A lifting lever turns about a cross tube of 571.5 mm outside diameter. Two long links drive it, and each link's eye is held between a pair of arms on that tube. You are designing the arm.

Take the tube's centre as datum, with the lever at its lowest. The link's pin is then 100 mm to the rear and 640 mm below. The pin is 280 mm in diameter. Its head, 400 across, is held by three M20 screws on a 345 mm circle, and may sit on either arm of a pair.

At full payload each arm takes up to 1,560 kN from the link, at 67 to 113 degrees to the arm as the lever swings through 46. The pin must not turn in the arm. We build 12 of these a year.

This is a short, heavily loaded crank, so I flame cut it from 101.6 mm S355 and weld it round the tube. A flame cut hole in such plate strays by millimetres, so I cut this one undersize and mill it to 571.8 mm. It then slips over with 0.3 mm to spare.

The outline runs taut from a 400 mm radius round the tube to 260 mm round the pin. Where the arm leaves the tube it is about 690 mm wide. The force acts 362 mm further out. Even taken square to the arm, it bends that section with about 70 MPa. The pin bears on its bore with 1,560,000 / (280 x 101.6) = 55 MPa, and 120 mm of steel stands on each side of it.

The 280.3 mm bore is milled, then ground after welding so that the pair lines up. Three M20 threads round it take the pin's head and stop the pin from turning. Every arm has them, so all are alike.

CAD program (FreeCAD, mm):

```python
"""Rear link arm."""

import FreeCAD as App
import Part
from FreeCAD import Vector
from math import acos, atan2, cos, dist, pi, radians, sin

T102 = 101.6
RUN = 0.3
WELD_GAP = 0.3
M20 = 20
MID = 280
HEAD_D = {MID: 400}
HEAD_SCREWS = 3
HEAD_LAND = 55
PIVOT, LINK_PIN = (3120, 5125), (3220, 4485)
LINK_EYE = 260
HUB_D = 571.5


def less(a, b):
    return a[0] - b[0], a[1] - b[1]


def ring(d, count, centre=(0, 0), start=0):
    """Points evenly round a circle."""
    return [(centre[0] + d / 2 * cos(a), centre[1] + d / 2 * sin(a)) for a in (radians(start + 360 * k / count) for k in range(count))]


def head_circle(d):
    return HEAD_D[d] - HEAD_LAND


def outline(*corners):
    """A face drawn taut, anticlockwise, round circles (u, v, radius); radius 0 is a corner, a negative one a hollow."""
    spans = []
    for a, b in zip(corners, corners[1:] + corners[:1]):
        spans.append((a, b, atan2(b[1] - a[1], b[0] - a[0]) - acos((a[2] - b[2]) / dist(a[:2], b[:2]))))
    on = lambda c, angle: Vector(-T102 / 2, c[0] + c[2] * cos(angle), c[1] + c[2] * sin(angle))
    edges = []
    for (a, b, angle), (_, _, onward) in zip(spans, spans[1:] + spans[:1]):
        edges.append(Part.LineSegment(on(a, angle), on(b, angle)).toShape())
        if b[2]:
            turn = (onward - angle) % (2 * pi) - (2 * pi if b[2] < 0 else 0)
            edges.append(Part.Arc(on(b, angle), on(b, angle + turn / 2), on(b, onward)).toShape())
    return Part.Face(Part.Wire(edges))


def holes(d, *points):
    """Round holes through the plate."""
    return [Part.makeCylinder(d / 2, T102 + 2, Vector(-T102 / 2 - 1, u, v), Vector(1, 0, 0)) for u, v in points]


def pin_seat(d, centre, start=0):
    """The ground bore for a pin, and the threads for its head."""
    return holes(d + RUN, centre) + holes(M20, *ring(head_circle(d), HEAD_SCREWS, centre, start))


F_LINK = less(LINK_PIN, PIVOT)

part = outline((0, 0, 400), (*F_LINK, LINK_EYE)).extrude(Vector(T102, 0, 0))
part = part.cut(holes(HUB_D + WELD_GAP, (0, 0)) + pin_seat(MID, F_LINK))

result = part
Part.show(result)
```
